A laser cabinet has two set-back bands, one above its plinth and one under its hood. At each, a flat deck must carry the load from the outer wall to the band's wall, which lies further in. Design one deck for both places; that makes 300 a year.

From the cabinet's centre, the outline is 736 × 874 mm, with the front corners cut off by 40 × 40 mm and every corner rounded to 12 mm. The outer wall is 2 mm thick at most and flush with this outline. The band's wall is 2 mm thick, with its outside 18 mm further in. In the lower place the band stands on top; in the upper place it is underneath.

The lower deck carries about 190 kg, and on a bad floor nearly all of it may come on one long side. Cooling air and cables pass through the middle: leave at least 600 × 700 mm clear. Both decks are coated with the frame.

The load steps sideways by 18 mm, so the deck bends like a short shelf. With 1.9 kN on one 834 mm side, that is 2.3 N/mm. Times 18 mm, it gives 41 N mm per millimetre of length. In 4 mm plate the stress is 6 × 41 / 16, about 15 MPa. The plate also stays flat enough under the welds to both walls.

I cut it as a ring from S235, 48 mm wide along the sides. That leaves 28 mm inside the band's wall, which stiffens the ring as a flat rim. The opening is 640 × 778 mm with 30 mm corners, more than air and cables ask for.

There are no holes or bends, so the ring serves above the plinth and below the hood alike.

CAD program (CadQuery, mm):

```python
"""Ledge."""

import cadquery as cq

HX = 368
HY = 437
NOSE = 40
CORNER_R = 12
LEDGE_T = 4
LEDGE_W = 48


def right_corners():
    return [(HX - NOSE, -HY), (HX, NOSE - HY), (HX, HY)]


def plan():
    corners = right_corners()
    return corners + [(-x, y) for x, y in corners[::-1]]


opening = (
    cq.Workplane("XY")
    .rect(2 * (HX - LEDGE_W), 2 * (HY - LEDGE_W))
    .extrude(LEDGE_T)
    .edges("|Z")
    .fillet(30)
)

ledge = (
    cq.Workplane("XY")
    .polyline(plan())
    .close()
    .extrude(LEDGE_T)
    .edges("|Z")
    .fillet(CORNER_R)
    .cut(opening)
)

result = ledge
```
